We need the cross members of the square frame that guides bottles into a crate. The frame's two side bars are 8 × 40 mm flats on edge, with their inner faces 484 mm apart. Your bar joins them, top edges level.

Measure from the middle of your bar's top edge. A roller bracket sits on that edge at each end and takes one M4 × 12 screw, 184 mm either side, through 3 mm of sheet. On the front bar only, two hangers bolt to the outer face with M10, 215 mm either side and 20 mm down. They carry a crate rail on which sprung fingers push outward with 50 N in all, 205 mm below the bolts. There are two fingers, with 25 N each: one presses 39 mm to one side of the middle, the other 209 mm to the other side.

The place is wet. We use one bar at the front and one at the rear, 40 a year.

The bar has to close the frame, take two screws in its edge and resist the hangers' twist. I saw it from 8 × 40 mm mild steel flat, 484 mm long, the same section as the side bars, so the corners weld flush. It is painted after welding.

The fingers press off centre, so the hanger beside the outer one takes the most: 25 N × (424 + 176) mm / 430 mm = 35 N. It twists the bar with 35 N × 205 mm = 7.2 N m. Only 27 mm of bar lies between the bolt and the weld, and the shear there is about 10 MPa.

The M4 threads go 10 mm deep into the top edge and leave 2 mm of steel either side. The screws reach 9 mm in. The hanger holes are 11 mm, at mid-height. I drill them in the rear bar too, though nothing hangs there: one piece and one drill jig then serve both ends.

The part in CadQuery (millimetres):

```python
"""Guide end bar.

The origin is the middle of the section at one end; X runs along the bar and Z is up. The middle of the top edge lies at (242, 0, 20).
"""

import cadquery as cq

NEAR, FAR = -1, 1
SIDES = (NEAR, FAR)

PITCH = {4: 0.7, 5: 0.8, 6: 1, 8: 1.25, 10: 1.5, 12: 1.75}
CLEAR = {4: 4.5, 5: 5.5, 6: 6.6, 8: 9, 10: 11, 12: 13, 16: 18, 20: 21}
GUIDE_SIZE = 500
GUIDE_BAR = {"w": 8, "h": 40}  # w along Y, h along Z
GUIDE_HALF = GUIDE_SIZE / 2
CORNER_SCREW = 184
HANGER_Y = 215


def tapped(d, depth):
    """A blind thread, down from the origin; it has its core hole three pitches deeper."""
    pitch = PITCH[d]
    core = round(d - pitch + 0.001, 1)
    bottom = depth + 3 * pitch
    return (
        cq.Workplane("XZ")
        .polyline([
            (0, 0),
            (d / 2, 0),
            (d / 2, -depth),
            (core / 2, -depth),
            (core / 2, -bottom),
            (0, -bottom - 0.3 * core),
        ])
        .close()
        .revolve(360, (0, 0, 0), (0, 1, 0))
    )


half = GUIDE_HALF - GUIDE_BAR["w"]
part = (
    cq.Workplane("XY")
    .box(2 * half, GUIDE_BAR["w"], GUIDE_BAR["h"], centered=(False, True, True))
    .faces("<Y")
    .workplane(origin=(half, 0, 0))
    .pushPoints([(s * HANGER_Y, 0) for s in SIDES])
    .hole(CLEAR[10])
)
for s in SIDES:
    part = part.cut(tapped(4, 10).translate((half + s * CORNER_SCREW, 0, GUIDE_BAR["h"] / 2)))

result = part
```
